The replaceable edge of a grapple jaw: it digs, scrapes and meets its opposite number when the jaws shut.

It lies flat against a seat 492 mm wide. Five M16 bolts come through the seat in one row, 91 mm apart, with their nuts on your outer face. From that row the seat reaches 55 mm toward the edge and 100 mm the other way. The jaw may be 600 mm wide at most, and its sides must not scrape before you do; they are 471 mm apart over their outer faces.

The driver can put 25 kN on the edge, square to your face and away from the seat, and it may land on a short stretch of it. Stone and concrete wear it down. A site crew with hand tools must get as much life as possible out of each one. Make it for 600 a year.

To get two lives from one blade, I make it symmetrical about the bolt row: worn on one edge, it is turned over. It is a flat bar of 450 HB wear plate, cut by laser with its holes, then bevelled.

At 156 high it stands 23 beyond the seat. That is enough to dig with, yet short enough to stay stiff. At the seat's edge it is 14.2 thick; if only 50 mm of edge takes the 25 kN, bending gives 25,000 x 23 / 1,680 = 342 MPa there. But the load pulls away from the seat, so the blade bends most at the bolt row, 78 from the edge. From 50 mm at a corner the load spreads, at 45 degrees, over 128 mm of that row, or 110.5 without the bolt hole. Bending there gives 25,000 x 78 / 4,640 = 420 MPa, which this steel bears, as it yields at about 1,100.

The width of 506 covers the seat by 7 and the jaw's sides by 17.5 at each end. Both long edges are bevelled at 24 degrees from the outer face and keep a land of 4, because a knife edge would chip.

The five holes are 17.5. Levered about its far edge, the blade pulls with twice 25 kN, or 10 kN a bolt on average. When the load lands at a corner, the end bolt sees about 35 kN, which an M16 of high strength bears.

CAD program (OpenSCAD, mm):

```openscad
// Blade.

$fn = 96;

T16 = 15.88;
CLEAR_16 = 17.5;
BOLTS = 5;
BOLT_PITCH = 91;
BLADE_HALF = 253;
BLADE_HIGH = 156;
BLADE_LAND = 4;
BLADE_ANGLE = 24;
eps = 0.1;

function row(count, pitch) = [for (k = [0 : count - 1]) (k - (count - 1) / 2) * pitch];

BLADE_BEVEL = (T16 - BLADE_LAND) / tan(BLADE_ANGLE);
BLADE_SECTION = [
    [-BLADE_HIGH / 2, 0],
    [BLADE_HIGH / 2, 0],
    [BLADE_HIGH / 2, BLADE_LAND],
    [BLADE_HIGH / 2 - BLADE_BEVEL, T16],
    [BLADE_BEVEL - BLADE_HIGH / 2, T16],
    [-BLADE_HIGH / 2, BLADE_LAND]
];
BOLT_XS = row(BOLTS, BOLT_PITCH);

module blade() {
    difference() {
        rotate([90, 0, 90])
            linear_extrude(height = 2 * BLADE_HALF, center = true)
                polygon(BLADE_SECTION);
        for (x = BOLT_XS)
            translate([x, 0, -eps])
                cylinder(h = T16 + 2 * eps, d = CLEAR_16);
    }
}

blade();
```
